In the gearbox of an RC servo, a fixed 4 mm hardened axle (m6) has its upper end in the glass-filled nylon roof, and this piece carries it there. The nylon boss is 14 mm in diameter and allows a seat up to 3 mm deep; the seat's diameter is open. Measured from the boss's face, the axle reaches 2.4 mm into it. At stall the axle pushes sideways with 450 N, and the nylon should see no more than 20 MPa. A steel gear turns on the axle, and its end face comes within 0.5 mm of the boss, so it must have something better than nylon to rub on. The roof is lowered over the axle at assembly and lifted off again for service. Make 20,000 a year.

Straight on nylon, a 4 mm axle would press with 450 / (4 x 2.4) = 47 MPa, so the load has to be spread. A body of 10 mm diameter and 2.9 mm length brings it down to 450 / (10 x 2.9) = 16 MPa and leaves 2 mm of nylon round it in the boss.

Free-cutting brass suits the job: it turns quickly and the gear's steel face can slide on it. The outside is knurled to 10.08 mm over the crests and presses into a 10 mm seat. The bore is reamed to 4.02 mm, so the roof slips on and off the axle.

A flange 11 mm across and 0.3 mm thick stops the bush at the right depth. It also gives the gear its running face, with 0.2 mm of end float left.

CAD program (build123d, mm):

```python
"""Roof bush."""

from build123d import *

CENTRE_AXLE_D = 4
EDGE = 0.15  # broken edges of small turned pieces
ROOF_BUSH = CENTRE_AXLE_D + 0.02, 10, 2.9, 0.08
FLANGE_W = 0.5
FLANGE_T = 0.3


def turned(profile):
    """The half section of a round piece from (radius, z) points, ready to revolve about Z."""
    with BuildSketch(Plane.XZ) as section:
        Polygon(*profile, align=None)
    return section.sketch


def bore_profile(diameter, bottom, top, lead=EDGE):
    """A through bore with a lead-in at both mouths."""
    r = diameter / 2
    return [(0, bottom), (r + lead, bottom), (r, bottom + lead), (r, top - lead), (r + lead, top), (0, top)]


def bush(bore, seat, length, oversize):
    """Drawn upside down: z = 0 is the face of the flange that seats on the boss, and the body points down, where in the servo it points up into the roof. It is knurled to hold in the nylon."""
    r, flange = (seat + oversize) / 2, seat / 2 + FLANGE_W
    with BuildPart() as part:
        revolve(turned([(0, -length), (r - EDGE, -length), (r, EDGE - length), (r, 0), (flange, 0), (flange, FLANGE_T), (0, FLANGE_T)]), Axis.Z)
        revolve(turned(bore_profile(bore, -length, FLANGE_T)), Axis.Z, mode=Mode.SUBTRACT)
    return part.part


result = bush(*ROOF_BUSH)
```
